A fork swivels by hand through 180 degrees on a fixed stem, held by friction. I need the washer that keeps that movement away from the nut.

Going up the stem from the fork: a phenolic friction washer, 17.6 mm across, that turns with the fork; your piece; disc springs, 16 mm outside and 8.2 mm bore, 2.4 mm high as fitted; and a thin nut 4 mm high. Above the friction washer 8 mm of stem is left for all of this.

The stem is 7.96 mm in diameter with a flat 3.4 mm from its axis, which runs the whole way. Everything sits in a bore of 19 mm in the fork, which must not touch your piece. The springs press with 330 N, and their narrow edge must not cut into the phenolic. Two per stand, so 300 a year.

If the nut felt the fork's drag, it would work loose. A washer with a D-shaped hole stays still with the stem, so all the sliding happens below it.

It is laser-cut from 1 mm stainless 304 and tumbled to take off the burr, since one face rubs on the phenolic. With springs and nut it uses 7.4 of the 8 mm of stem.

The outside is 17.6 mm, the same as the friction washer, so it backs the whole rubbing face and spreads the springs' edge load. That leaves 0.7 mm all round in the fork's bore. The hole is 8.3 mm across with its flat 3.55 mm from the axis: 0.15 mm of play at the flat lets it slide down the stem freely. The flat has to hold about 0.3 x 330 N x 6.7 mm = 0.7 N m.

The model, in CadQuery:

```python
"""Twist key washer."""

import cadquery as cq

STEM_D = 8
TWIST_KEY = (17.6, 1)
STEM_FLAT = 3.4


def keyed_washer(d, thickness, bore, to_flat):
    """Turns with the flat of its shaft, and keeps the springs' edge off the friction washer and all drag off the nut."""
    flat_x = to_flat + 0.15
    keyhole = (
        cq.Workplane("XY")
        .circle(bore / 2 + 0.15)
        .extrude(thickness)
        .intersect(cq.Workplane("XY").center((flat_x - d) / 2, 0).rect(flat_x + d, 2 * d).extrude(thickness))
    )
    return cq.Workplane("XY").circle(d / 2).extrude(thickness).cut(keyhole)


result = keyed_washer(*TWIST_KEY, STEM_D, STEM_FLAT)
```
